A robot's ball-shaped head nods on two hubs, and one bracket must join them to the face and its electronics. From the ball's centre, with x to the side, y ahead and z up, the hubs' faces stand at x = ±46, each with four M3 threads at ±5 by ±5 mm round the axis. The hub at −x is free to slide outward in its bearing. The hub at +x also has a 4 mm pilot, 2 mm high, and a servo behind it that stalls at 3 N m. The face shell has M4 inserts at y = 75, x = ±34, z = −34 and 46. Behind it go an eye board (holes ±8 by ±19 about z = 7), a camera (±14 at z = 45) and a microphone board (±24 at z = 66), their rear faces at y = 88, with leads from behind. The shell's inside radius is 121 mm. The bracket goes in from the front, over hubs already in place. 600 a year.

Two side faces and a front face make a U, so one folded sheet does the job: 3 mm 5052 aluminium, light enough to nod quickly.

The arms fit over the hubs' faces. If the fold comes out a little wide, the screws draw the hub at −x out to its arm. The hub can't give way inward, so the 92 mm between the arms must be toleranced +1/0 mm: a narrow fold would jam on the hubs. Since the bracket slides on from the front, the arm at +x has a 4.2 mm slot, open to the rear, that runs onto the pilot and centres the head. Four M3 screws on each side then hold it.

The arms are 30 mm high at the hubs and widen toward the front plate, which spans z = −60 to 78 to reach all the boards. At the narrow part the servo's stall gives 3,000 / (3 × 30² / 6) = 7 MPa, so the sheet is set by stiffness and not by strength.

The front plate has clearance holes for the shell's M4 screws and seats for pressed-in standoffs. Three round openings, one of 22.3 mm and two of 16 mm, take grommets for the leads. Its corners stay inside the ball.

The part in OpenSCAD (millimetres):

```openscad
// Head bracket.

$fn = 96;
eps = 0.01;

SIDES = [-1, 1];
CLEAR_3 = 3.4;  // clearance holes by thread
CLEAR_4 = 4.5;
EYE_Z = 7;
LENS_Z = 45;
MICROPHONE_Z = 66;
FACE_BOSSES = [for (s = SIDES, z = [-34, 46]) [s * 34, z]];
FACE_Y = 75;
SWITCH_HOLE = 22.3;
SHEET = 3;
STANDOFF_D = 4.2;
MIDDLE_WAY_D = SWITCH_HOLE;
SMALL_WAY_D = 16;
HORN_SCREWS = [for (s = SIDES, t = SIDES) [s * 5, t * 5]];
HUB_FACE = 22;
HUB_PILOT_D = 4;
YOKE_X = 24;
EYE_HOLES = [for (s = SIDES, t = SIDES) [s * 8, t * 19]];
CAMERA_HOLES = [for (s = SIDES) [s * 14, 0]];
MICROPHONE_HOLES = [for (s = SIDES) [s * 24, 0]];

function about(centre, spots) = [for (p = spots) centre + p];

HEAD_STANDOFFS = concat(
    about([0, EYE_Z], EYE_HOLES),
    about([0, LENS_Z], CAMERA_HOLES),
    about([0, MICROPHONE_Z], MICROPHONE_HOLES)
);
HEAD_WAY_Z = -42;

// about the head's centre
half = YOKE_X + HUB_FACE + SHEET;
ear = 15;
low = -60;
high = 78;
trim_r = 6;

module on_xz() {
    rotate([90, 0, 0]) children();
}

module on_yz() {
    rotate([90, 0, 90]) children();
}

module holes(spots, d) {
    for (p = spots)
        translate(p) cylinder(d = d, h = 400, center = true);
}

// A block from y = back to y = front, with its two front corners rounded.
module fold_outline(half_width, back, front, r) {
    hull() {
        translate([-half_width, back]) square([2 * half_width, 1]);
        for (s = SIDES)
            translate([s * (half_width - r), front - r]) circle(r);
    }
}

// A folded sheet: two ears and the face between them.
module folded() {
    translate([0, 0, low - 1])
        linear_extrude(high - low + 2)
            difference() {
                fold_outline(half, -ear, FACE_Y, 2 * SHEET);
                fold_outline(half - SHEET, -ear - 1, FACE_Y - SHEET, SHEET);
            }
}

// The side outline with rounded corners.
module trim() {
    on_yz()
        linear_extrude(400, center = true)
            offset(r = -trim_r) offset(delta = trim_r)
                offset(r = trim_r) offset(delta = -trim_r)
                    polygon([
                        [-ear, -ear], [ear, -ear], [55, low], [90, low],
                        [90, high], [55, high], [ear, ear], [-ear, ear]
                    ]);
}

module head_bracket() {
    difference() {
        intersection() {
            folded();
            trim();
        }
        on_yz() holes(HORN_SCREWS, CLEAR_3);
        // slot that slides onto the servo hub's pilot
        on_yz()
            linear_extrude(half + eps)
                hull()
                    for (y = [-2 * ear, 0])
                        translate([y, 0]) circle(d = HUB_PILOT_D + 0.2);
        on_xz() {
            holes(FACE_BOSSES, CLEAR_4);
            holes(HEAD_STANDOFFS, STANDOFF_D);
            holes([[0, HEAD_WAY_Z]], MIDDLE_WAY_D);
            holes([[0, LENS_Z], [0, MICROPHONE_Z]], SMALL_WAY_D);
        }
    }
}

head_bracket();
```
